Ten 18650 cells stand in two columns of five in a mower's battery, and this piece locates their upper ends and carries the protection board.

- Cells are 18.4 mm in diameter, at 19.8 mm pitch both ways. From the middle, the rows lie at 0, ±19.8 and ±39.6 mm.
- Plus poles point up in the middle row and the two end rows; the can around them is the minus pole.
- Nickel-plated straps are welded across the cell ends, so those ends stand 0.2 mm above this piece's top face. The straps have 8.4 mm holes under the board's screws. An insulating sheet on the straps has 6 mm holes there and at -29.7 mm, where no strap lies.
- The board's underside is 3.1 mm above that face. Its holes, for 2.2 × 6.5 mm tapping screws, are on the long centre line at -9.9 and +29.7 mm, and its plug, pushed in by hand, is at -39 mm.
- Leads from the lower straps pass up between the cells and at the ends.
- The case inside is 42.4 × 101.8 mm here. Each long side has an upright groove for the stub of a mould's gate, 8 mm wide and 0.6 mm deep, at +9.9 mm on the +x side and at -9.9 mm on the other.
- It must not feed a flame. Yearly need: 20,000.

A strap over a plus pole lies close to the rim of the can, which is the minus pole, and a short there could start a fire. So in the three plus rows each socket keeps a 1 mm lip over the can's shoulder, with a 9 mm hole for the pole. The minus rows are open right through. The material is flame-retardant PC-ABS, injection moulded.

The block is 10 mm deep, enough to hold the cells upright. Sockets of 18.5 mm at the given pitch leave walls of 1.1 to 1.3 mm. Round holes of 6 mm between each four cells, blind under the bosses and the post, remove the thickest spots, and 2.2 mm holes let the leads through. Beside the lead holes along the edge, solid spots of up to 4.8 mm remain. They lengthen the cooling and may sink, but a sink only draws a face away from the cell or the case.

Two 5.2 mm bosses, 3.1 mm high, take the board's screws. The plug lies 29 mm beyond the nearer screw, and pushing it in would bend the board, so a 4 mm post supports it at -29.7 mm. The outline leaves between 0.1 and 0.2 mm to the case on each side. That is too little for the stub of the gate, so the gate goes opposite one of the case's grooves, where the stub may stand out by 0.6 mm.

CAD program (FreeCAD, mm):

```python
"""Upper holder."""

import math
import FreeCAD as App
import Part
from FreeCAD import Vector

DRAFT = math.tan(math.radians(1.5))
CELL_PITCH = 19.8
CELL_Z = 2.3
CASE = (-20.6, 20.6, -50.3, 50.3, 9)
HOLDER_DEEP = 10
HOLDER_GAP = 0.2
CELL_SOCKET = 18.5
TAP_X = -16.5
PACK_BOARD_Z = 70.2
PACK_HOLES = [(0, k * CELL_PITCH) for k in (-0.5, 1.5)]
PACK_REST, PACK_REST_D = (0, -1.5 * CELL_PITCH), 4  # a post under the board takes the push of the plug
PACK_TAPS = [(0, 45.5), *((TAP_X, (1.5 - k) * CELL_PITCH) for k in range(4)), (TAP_X + 1, -2 * CELL_PITCH)]


def outline(box, grow=0, z=0):
    """A closed wire round the box (x0, x1, y0, y1, radius), grown outward by grow."""
    x0, x1, y0, y1, radius = box
    centres = [(x1 - radius, y1 - radius), (x0 + radius, y1 - radius), (x0 + radius, y0 + radius), (x1 - radius, y0 + radius)]
    arcs = [Part.makeCircle(radius + grow, Vector(x, y, z), Vector(0, 0, 1), 90 * i, 90 * (i + 1)) for i, (x, y) in enumerate(centres)]
    edges = []
    for arc, after in zip(arcs, arcs[1:] + arcs[:1]):
        edges += [arc, Part.makeLine(arc.Vertexes[-1].Point, after.Vertexes[0].Point)]
    return Part.Wire(edges)


def drafted(box, z0, z1, grow=0, slope=DRAFT):
    """The outline at z0, narrowing toward z1."""
    return Part.makeLoft([outline(box, grow, z0), outline(box, grow - slope * abs(z1 - z0), z1)], True, True)


def pin(d, z0, z1, at=(0, 0), slope=0):
    """A cylinder of diameter d at z0 that narrows toward z1 by slope."""
    height = abs(z1 - z0)
    base, way = Vector(at[0], at[1], z0), Vector(0, 0, math.copysign(1, z1 - z0))
    if slope == 0:
        return Part.makeCylinder(d / 2, height, base, way)
    return Part.makeCone(d / 2, d / 2 - slope * height, height, base, way)


plus_rows = (0, 2, 4)
grow = 0.45
bosses = PACK_HOLES
rests = [PACK_REST]

gaps, high = [(k - 1.5) * CELL_PITCH for k in range(4)], PACK_BOARD_Z - (CELL_Z + 65 - HOLDER_GAP)
holder = drafted(CASE, 0, -HOLDER_DEEP, grow, 0.0095)
for k in range(5):
    for at in ((side * CELL_PITCH / 2, (k - 2) * CELL_PITCH) for side in (-1, 1)):
        holder = holder.cut(pin(CELL_SOCKET, -1 if k in plus_rows else 0, -HOLDER_DEEP, at, -0.0095))
        if k in plus_rows:
            holder = holder.cut(pin(9, 0, -2, at))
holder = holder.cut([pin(6, -4.5 if (0, y) in bosses else -1.5 if (0, y) in rests else 0, -HOLDER_DEEP, (0, y), -0.0095) for y in gaps])
ways = [(side * TAP_X, y) for side in (-1, 1) for y in gaps] + [(0, side * PACK_TAPS[0][1]) for side in (-1, 1)]
holder = holder.cut([pin(2.2, 0, -HOLDER_DEEP, at, -0.0095) for at in ways])  # for the leads from the lower straps
for at in bosses:
    holder = holder.fuse(pin(5.2, 0, high, at, DRAFT)).removeSplitter()
    holder = holder.cut(pin(1.8, high, high - 6.2, at))
for at in rests:
    holder = holder.fuse(pin(PACK_REST_D, 0, high, at, DRAFT)).removeSplitter()

result = holder
Part.show(result)
```
